A quadcopter needs 20,000 of these beams a year, each holding one motor out from the body. Distances run from the craft's centre along the beam, which lies 43.7° from the fore-and-aft plane; three more beams fill the other quadrants, two of the four places being mirror images. The motor, 33 mm across at its base and 37.2 mm at its turning bell, sits on top at 221.4 mm on four M3 screws on a 19 mm circle, at 45° to the beam. Its turning screw head, 5.7 mm across, dips 1.5 mm below the seat. Body plates clamp the root, above to 68 mm and below to 64 mm, with M3 screws at 21.6 mm and 57 mm, set 0.5 and 4 mm off the axis toward the cross-ship plane. Three motor wires run on top under a channel 10.4 mm wide with 1.2 mm legs, from 88 to 170 mm. Thrust is 36 N upward; the tip should rise 3 mm at most.

Stiffness rules here, not strength. I rout the arm from 7 mm 7075-T6 plate, 16 mm wide, and anodise it. Three slots under the wires save mass and let air reach them. Two are 7.6 mm wide, just inside the channel's legs, so the legs still have metal to stick to.

The weakest section is at the first slot: 36 N x 129 mm over 69 mm³ is 68 MPa. The tip rises between 1.3 mm, reckoned without slots, and 2.5 mm, reckoned slotted all the way. At 5 mm thick it would rise 2.7 times as far and miss the limit.

The root widens and ends in two faces 0.1 mm short of the quadrant planes, so neighbouring arms almost touch and keep each other from turning far. A window lightens it between the screws. Every hole runs straight through and nothing is countersunk, so the same part turned over fits the mirrored corners. A 9 mm hole clears the turning screw head.

The part in build123d (millimetres):

```python
"""Arm. One shape serves all four corners: two are turned over. The roots butt against each other. Full thrust bends it 2 mm, at 70 MPa."""

import math
from build123d import *

MOTOR_X, MOTOR_Y = 160, 153
ARM_ANGLE = math.degrees(math.atan2(MOTOR_Y, MOTOR_X))
ARM_REACH = math.hypot(MOTOR_X, MOTOR_Y)
ARM_T = 7
M3_CLEAR = 3.2
CORNER_R = 2.5
ARM_HALF, WAIST_Y, SHOULDER, LOBE_END, BUTT_GAP = 8, 31, (25, 40), 68, 0.1
PAD_ROWS, PAD_R = [(-32, ARM_HALF), (-12, 11), (0, 14), (23, 5)], 4  # along and across, from the motor's axis
MOTOR_CIRCLE, MOTOR_RELIEF = 19, 9  # 19 mm motor pattern, four M3
STACK = 30.5  # 30.5 mm board pattern, four M3
ARM_BOLT = (57, 4)
ARM_SLOTS, SLOT_R = [(108.5, 37, 7.6), (149.5, 37, 7.6), (188, 26, 6)], 2.5  # middle, length, width; they let air to the motor's leads
ROOT_WINDOW = [(26.5, -7.5), (44, -3.2), (44, 7.2), (26.5, 15)]


def turned(point, degrees):
    c, s = math.cos(math.radians(degrees)), math.sin(math.radians(degrees))
    return point[0] * c - point[1] * s, point[0] * s + point[1] * c


def both_sides(half):
    """A closed outline from its half on +y."""
    return [*half, *((x, -y) for x, y in reversed(half) if y)]


def outline(points, radius=0):
    """A polygon with rounded corners."""
    anticlockwise = sum(a[0] * b[1] - b[0] * a[1] for a, b in zip(points, [*points[1:], points[0]])) > 0
    with BuildSketch() as shape:
        Polygon(*(points if anticlockwise else points[::-1]), align=None)
        if radius:
            fillet(shape.vertices(), radius)
    return shape.sketch


MOTOR_HOLES = [turned((MOTOR_CIRCLE / 2, 0), 45 + 90 * k) for k in range(4)]

root = [turned(p, -ARM_ANGLE) for p in (SHOULDER, (BUTT_GAP, WAIST_Y), (BUTT_GAP, 10), (10, BUTT_GAP), (21, BUTT_GAP))]
pad = both_sides([(ARM_REACH + along, across) for along, across in PAD_ROWS])
with BuildPart() as arm:
    with BuildSketch() as plan:
        add(outline([*pad, (44, -ARM_HALF), *root[::-1], (LOBE_END, ARM_HALF)]))
        fillet(plan.vertices().filter_by(lambda v: v.X > LOBE_END - 1), PAD_R)
        fillet(plan.vertices().filter_by(lambda v: v.X < LOBE_END - 10), CORNER_R)
        with Locations(turned((STACK / 2, STACK / 2), -ARM_ANGLE), ARM_BOLT, *((ARM_REACH + x, y) for x, y in MOTOR_HOLES)):
            Circle(M3_CLEAR / 2, mode=Mode.SUBTRACT)
        with Locations((ARM_REACH, 0)):
            Circle(MOTOR_RELIEF / 2, mode=Mode.SUBTRACT)
        for along, length, width in ARM_SLOTS:
            with Locations((along, 0)):
                RectangleRounded(length, width, SLOT_R, mode=Mode.SUBTRACT)
        add(outline(ROOT_WINDOW, SLOT_R), mode=Mode.SUBTRACT)
    extrude(amount=ARM_T / 2, both=True)

result = arm.part
```
